- Two small loudspeakers sit side by side on a steel plate, behind a plastic shell with sound slots. This part must keep their sound from leaking sideways into the hollow behind.
- Steel plate: 132 mm wide. Speaker centres lie 66 mm apart, on one level.
- Speaker frames: 52 mm square; with their screws they stand about 2.5 mm proud of the plate.
- Shell: a flat band 66 mm high, centred on the speakers, 4.4 mm in front of the plate. It is formed sheet, so not quite even.
- The shell is screwed on last and may come off for service.
- 200 a year.

An uneven gap of 4.4 mm calls for something soft that closes by itself when the shell goes on. I take closed-cell foam, since open cells would let the sound through.

At 6 mm free thickness it is squeezed by 27 %. That leaves a reserve where the shell stands off a little, without pushing the thin sheet outward.

The outline fills the plate's width and the flat band's height, 132 × 66 mm, with 10 mm corners. Two openings of 54 mm clear the speaker frames by 1 mm all round, so the foam lies on the plate and not on the frames. This leaves 6 mm of foam at the edges and 12 mm between the speakers, which keeps left and right apart.

It is laser-cut from self-adhesive sheet, so no die is needed. The adhesive holds it on the plate whenever the shell is taken off.

The part in build123d (millimetres):

```python
"""Speaker gasket. Seals each speaker to its sound slots, so that the hollow behind the shell is the speakers' box.

Drawn flat about the middle between the speakers: x runs across, y up, and z = 0 lies on the steel plate."""

from build123d import *

SIDES = (1, -1)  # the robot's left is +x
BAFFLE_W = 132
SPEAKER_Z = 1026
GASKET_H = 66
GASKET_T = 6
SPEAKER_SPOTS = [(s * 33, SPEAKER_Z) for s in SIDES]
SPEAKER_W = 52  # frame's width, both ways

with BuildPart() as gasket:
    with BuildSketch():
        RectangleRounded(BAFFLE_W, GASKET_H, 10)
        with Locations(*[(x, 0) for x, _ in SPEAKER_SPOTS]):
            RectangleRounded(SPEAKER_W + 2, SPEAKER_W + 2, 5, mode=Mode.SUBTRACT)
    extrude(amount=GASKET_T)

result = gasket.part
```
